- Closes the open side of a warm filament drier. It is taken off by hand to change spools, and must not fall when its screws are undone.
- Datum: x from the drier's middle, z from its underside, y outward from the face that the door lies on.
- The drier is 490 mm wide and 325 mm high. Flanges 20 mm wide border the opening at the sides from z 56 up, and a lip comes down to z 313 at the top. Below the flanges the drier's side walls end at y -3, and the 12 mm foam on its floor ends at y -1.
- The floor is 1 mm thick and runs on under the door. It ends in an upstand 12 mm high, whose inner face is at y 2.5.
- M4 threads at x ±234, z 275, for two captive knurled screws M4 x 8. Their ferrules are flared in the door, and springs draw the screws back when they are undone.
- A foam lining 12 mm thick is glued inside, up to z 298. It has a window 104 x 36 mm, centred at z 255, for the damp air.
- Inside up to 70 °C, and humid.
- 200 a year.

The floor's upstand can hold the door's foot, so two screws near the top are enough and no hinge is needed. I stand a 1 mm sheet in the 2.5 mm gap. It comes out when lifted 11 mm over the upstand. The lining then reaches z 309, still under the lip at 313.

With the upstand alone, the door may still fall when its screws are undone. It can tip out over the upstand while its foot kicks inward, where only foam lies close behind it. Steel stops the foot at y -3, at a lean of 23°. There the upstand pushes the 1.3 kg door up with 26 N, twice its weight, and only friction keeps it in. So I ask the drier's designer for two steel stops on the floor behind the foot, at x ±224, 15 mm wide, up to z 12 and with their faces at y 0. They may be 10 mm deep at most, because the holes for the drier's feet lie close behind them. The door must not be used without them. The lean then ends at 8° and the push up is under 4 N, so the door's own weight keeps it in.

The screw holes are 5.5 mm, the least that the ferrules of the captive screws need. The usual 4.5 mm would leave only 0.25 mm round an M4 thread, too little for a ferrule. The screw's data sheet gives the exact size, which goes into the program before the sheet is cut.

The door is as wide as the drier, 490 mm, and reaches z 320, so it overlaps the top lip by 7 mm. Its top edge is folded 10 mm outward. That gives the fingers something to lift by and stiffens the long free edge.

Seven upright slots, 30 x 3 mm at 15 mm pitch, let the damp air out through the lining's window. They are narrow enough to keep fingers out.

Laser-cut DC01 with one bend suits such a plain panel. The edges are deburred by hand because people grip them, and powder coating protects the steel from the moisture.

The part in CadQuery (millimetres):

```python
"""Drier door. Its foot stands behind the upstand of the drier's floor, and it is lifted out by its folded top."""

import cadquery as cq

SHEET = 1
DRIER = (490, 250, 325)
FLANGE_XS = (11 - DRIER[0] / 2, DRIER[0] / 2 - 11)
DOOR_TOP = 319
DOOR_SCREW_Z = 275
DOOR_VENT_Z = 255
DOOR_GRIP = 10
FERRULE_HOLE = 5.5  # the least for an M4 captive screw; its data sheet gives the exact size

# The folded sheet, with an inside radius of one thickness
part = (
    cq.Workplane("YZ")
    .moveTo(0, SHEET)
    .lineTo(0, DOOR_TOP - SHEET)
    .tangentArcPoint((2 * SHEET, 2 * SHEET))
    .lineTo(DOOR_GRIP, DOOR_TOP + SHEET)
    .lineTo(DOOR_GRIP, DOOR_TOP)
    .lineTo(2 * SHEET, DOOR_TOP)
    .tangentArcPoint((-SHEET, -SHEET))
    .lineTo(SHEET, SHEET)
    .close()
    .extrude(DRIER[0] / 2, both=True)
)

screw_holes = (
    cq.Workplane("XZ")
    .pushPoints([(x, DOOR_SCREW_Z) for x in FLANGE_XS])
    .circle(FERRULE_HOLE / 2)
    .extrude(-SHEET)
)

vents = (
    cq.Workplane("XZ")
    .pushPoints([(x, DOOR_VENT_Z) for x in range(-45, 46, 15)])
    .slot2D(30, 3, 90)
    .extrude(-SHEET)
)  # lets the damp air out

result = part.cut(screw_holes).cut(vents)
```
